In each valve of a cornet a fixed crosspiece stops the piston from turning, carries the foot of its return spring, and must let the valve seat one way round only. It rests on the floors of two opposite notches, 4 and 2.5 mm wide and 3 mm deep, in the top of a casing of 17 mm bore, inside a sleeve of 19.5 mm bore; it also passes through slots of the same two widths in a spring barrel of 9.25 mm bore and 11 mm outside, which slides 15 mm past it and leaves it 4.5 mm of height. The spring is 8.4 mm across, of 0.5 mm wire, and presses with up to 3.6 N in oil and moisture; 9,000 guides are needed a year.

I mould it in nylon 6: it slides quietly on the brass slots, and 9,000 a year carry a simple tool with no undercut.

It is a bar 19.1 mm long, which reaches 1 mm into each notch and clears the sleeve by 0.2 mm at each end. One lug is 3.8 mm wide and the other 2.3 mm, each 0.2 mm under its slot. That leaves room for the swelling of damp nylon. The wide lug can't enter the narrow notch, so a valve put in half a turn out stands visibly high until its cap is screwed down. The width steps 3.8 mm from the centre, inside the barrel's bore, so only the narrow part enters the narrow slot.

The bar is 2.5 mm thick under the spring and 3.5 mm at the ends. The 1 mm lips follow an 8.7 mm circle, which centres the spring and keeps the guide from creeping sideways.

CAD program (CadQuery, mm):

```python
"""Valve guide."""

import cadquery as cq

GUIDE_D = 19.1
GUIDE_T = 2.5
GUIDE_LIP = 1
GUIDE_PLAY = 0.2
GUIDE_STEP = 3.8
SLOTS = ((1, 4), (-1, 2.5))  # (side, width) for the wide and the narrow lug of the guide, so that a piston seats one way only
SPRING_D = 8.4

(_, wide), (_, narrow) = SLOTS
height = GUIDE_T + GUIDE_LIP

result = (
    cq.Workplane("XY")
    .rect(narrow - GUIDE_PLAY, 2 * GUIDE_D)
    .extrude(height)
    .union(
        cq.Workplane("XY")
        .center(0, GUIDE_D / 2 - GUIDE_STEP)
        .rect(wide - GUIDE_PLAY, GUIDE_D)
        .extrude(height)
    )
    .intersect(cq.Workplane("XY").circle(GUIDE_D / 2).extrude(height))
    # the spring sits in this recess and keeps the guide central
    .faces(">Z")
    .workplane(origin=(0, 0, 0))
    .hole(SPRING_D + 0.3, GUIDE_LIP)
)
```
